We need the top shell of a 58 g indoor quadcopter: it covers the electronics and carries the brand's colour. X = 0 lies midway between front and rear rotors, with the nose toward −X; Z = 0 is the table.

The shell rests on a frame whose upper face is an arch of 330 mm radius, its axis across the craft, highest at X 3, Z 33.4. The seat runs from X −41.3 to 53 and is ±20.2 mm wide at X 6, with a rounded outline. The frame has four round wells at X ±29, Y ±8, each 3.1 mm across. Their floors lie at Z 29.4, are 1 mm thick and have a 1.6 mm hole, reachable from below before the frame is fitted.

Rotors 55 mm across turn at X ±44, Y ±42.8; their tips pass at Z 35.5. Nothing may stand above Z 42. Expect handling and 1 m falls. 100,000 a year.

The shell is seen first and must be light, so it is injection moulded in ABS from a polished cavity, which gives gloss and colour without paint. The roof is about 1 mm thick. At the foot the rim widens to 1.5 mm, for a firmer seat on the arch.

The crown rises 4.7 mm above the arch, to Z 38.1. It is rounded across, which stiffens the thin roof and lets the shoulders drop to about Z 34 where the rear blade tips pass. That leaves about 1.5 mm.

Four 3 mm bosses reach down into the frame's wells and locate the shell with 0.05 mm a side. Screws of 1.4 × 5 mm come up through the well floors into 1.1 mm pilot holes, so none shows from above. With 1 mm lost in the floor, 4 mm enter the boss. The screw's point takes about 1.1 mm of that, so 2.9 mm of full thread holds: twice the screw's diameter, the least that is usual in ABS. The pilot holes end 0.2 mm inside the roof, where about 0.7 mm is left at the thinnest, and leave the outside whole.

On a plain roof the bosses would show as sink marks in the gloss: their walls are 1 mm thick at the roof, where a 1 mm roof allows about 0.6 mm. So the roof's inner face has a groove round the foot of each boss, 1 mm wide and 0.3 mm deep, which leaves 0.7 mm of roof. Together with the deeper pilot holes it brings the largest ball that fits into the joint of boss and roof, on the side where the roof rises, from about 1.3 mm down to 1.2 mm, the same as with 0.6 mm walls. The groove alone would leave 1.3 mm.

CAD program (build123d, mm):

```python
"""Canopy."""

import math
from bisect import bisect
from functools import cache
from itertools import accumulate
from build123d import *

WALL = 1
DRAFT, SLIGHT = 1, 0.6
WIDEST_X = 6
PLAN_POWERS = 3.5, 3
ARCH_X, ARCH_Z, ARCH_R = 3, 33.4, 330  # the joint between frame and canopy
CANOPY_NOSE, CANOPY_TAIL, CANOPY_HALF = -41.3, 53, 20.2
CROWN, CROWN_FULL = 4.8, 2.1
CANOPY_RIM = 1.5
SCREW_PILOT = 1.1
BOSS_D = 3
FOOT_GROOVE_D, FOOT_GROOVE_DEEP, PILOT_DEEP = 5.2, 0.3, 0.2  # cut into the roof at each boss, against sink marks
CANOPY_SCREWS, WELL_Z = [(x, y) for x in (-29, 29) for y in (-8, 8)], 29.4


def tan(degrees):
    return math.tan(math.radians(degrees))


def polar(radius, degrees):
    return radius * math.cos(math.radians(degrees)), radius * math.sin(math.radians(degrees))


def peg(d, z0, z1, draft=DRAFT, at=(0, 0)):
    """A drafted round boss or core pin, d across at z0, narrowing toward z1."""
    h = abs(z1 - z0)
    plane = Plane((*at, z0), z_dir=(0, 0, z1 - z0))
    return Solid.make_cone(d / 2, d / 2 - h * tan(draft), h, plane) if draft else Solid.make_cylinder(d / 2, h, plane)


def section(x, y0, y1, z0, z1, n, mid, slope, side):
    """The half outline across X at x, above (side 1) or below mid. n: 2 is an ellipse, 3 full; always a pair (above, below)."""
    y, half = (y0 + y1) / 2, (y1 - y0) / 2
    high, power = (z1 - mid, n[0]) if side > 0 else (z0 - mid, n[1])
    lean = min(slope * abs(high), 0.6 * half)
    turns = [k * math.pi / 400 for k in range(401)]
    rise = [abs(math.sin(t)) ** (2 / power) if 0 < k < 400 else 0 for k, t in enumerate(turns)]
    fine = [Vector(x, y + (half - lean * r) * math.copysign(abs(math.cos(t)) ** (2 / power), math.cos(t)), mid + high * r) for t, r in zip(turns, rise)]
    run = [0, *accumulate((b - a).length for a, b in zip(fine, fine[1:]))]
    spots = [(bisect(run, s := run[-1] * k / 12) - 1, s) for k in range(1, 12)]
    points = [fine[0], *(fine[i] + (fine[i + 1] - fine[i]) * ((s - run[i]) / (run[i + 1] - run[i])) for i, s in spots), fine[-1]]
    ways = [Vector(0, -lean, way * high).normalized() * (run[-1] / 12) for way in (1, -1)]
    return Wire([Edge.make_spline(points, ways, parameters=list(range(13)), scale=False), Edge.make_line((x, y0, mid), (x, y1, mid))])


def sculpt(rows, side, draft):
    """A smooth half body along X through rows (x, y0, y1, z0, z1, n, mid)."""
    near = [(rows[max(k - 1, 0)], rows[min(k + 1, len(rows) - 1)]) for k in range(len(rows))]
    steep = [min(math.hypot(1, max(abs(b[1] - a[1]), abs(b[2] - a[2])) / (b[0] - a[0])), 4) for a, b in near]
    return Solid.make_loft([section(*r, tan(draft) * s, side) for r, s in zip(rows, steep)])


def plan_point(turn, nose, tail, half):
    """A point of the hull's rounded plan; turn runs from the tail (0) over +Y to the nose (180)."""
    c, s = polar(1, turn)
    reach = tail - WIDEST_X if c > 0 else WIDEST_X - nose
    lo, hi = 0, 1.5
    for _ in range(40):
        r = (lo + hi) / 2
        lo, hi = (r, hi) if abs(r * c) ** PLAN_POWERS[0] + abs(r * s) ** PLAN_POWERS[1] < 1 else (lo, r)
    return WIDEST_X + reach * r * c, half * r * s


def arch_z(x):
    return ARCH_Z - ARCH_R + math.sqrt(ARCH_R**2 - (x - ARCH_X) ** 2)


def under_arch(lift=0):
    return Solid.make_cylinder(ARCH_R + lift, 200, Plane((ARCH_X, -100, ARCH_Z - ARCH_R), x_dir=(0, 0, -1), z_dir=(0, 1, 0)))


@cache
def canopy_body(inset=0):
    """The crowned canopy, reaching a little under the arch, or the room inside it."""
    edge, rows = inset * CANOPY_RIM / WALL, []
    for turn in (176, 169, 162, 155, 148, 141, 134, 126, 117, 108, 99, 90, 81, 72, 63, 54, 46, 39, 32, 25, 18, 11, 4):
        x, y = plan_point(turn, CANOPY_NOSE + edge, CANOPY_TAIL - edge, CANOPY_HALF - edge)
        mid = arch_z(x) - 0.1 - inset / 3
        rows.append((x, -y, y, mid, mid + (CROWN - inset * 0.7) * y / (CANOPY_HALF - edge), (CROWN_FULL,) * 2, mid))
    return sculpt(rows, 1, 10)


with BuildPart() as canopy:
    add(canopy_body())
    add(under_arch(), mode=Mode.SUBTRACT)
    add(canopy_body(WALL), mode=Mode.SUBTRACT)
    for at in CANOPY_SCREWS:
        ceiling = max(p.Z for p, _ in canopy_body(WALL).find_intersection_points(Axis((*at, 0), (0, 0, 1))))
        foot = peg(FOOT_GROOVE_D, ceiling - 2 * WALL, ceiling + 2 * WALL, SLIGHT, at)
        add(foot & canopy_body(WALL - FOOT_GROOVE_DEEP), mode=Mode.SUBTRACT)  # the groove follows the roof's slope
        add(peg(BOSS_D, WELL_Z, ceiling + WALL, -SLIGHT, at) - (foot - canopy_body(WALL / 2)))  # the boss ends halfway through the roof
        add(peg(SCREW_PILOT, WELL_Z, ceiling + PILOT_DEEP, 0, at), mode=Mode.SUBTRACT)

result = canopy.part
```
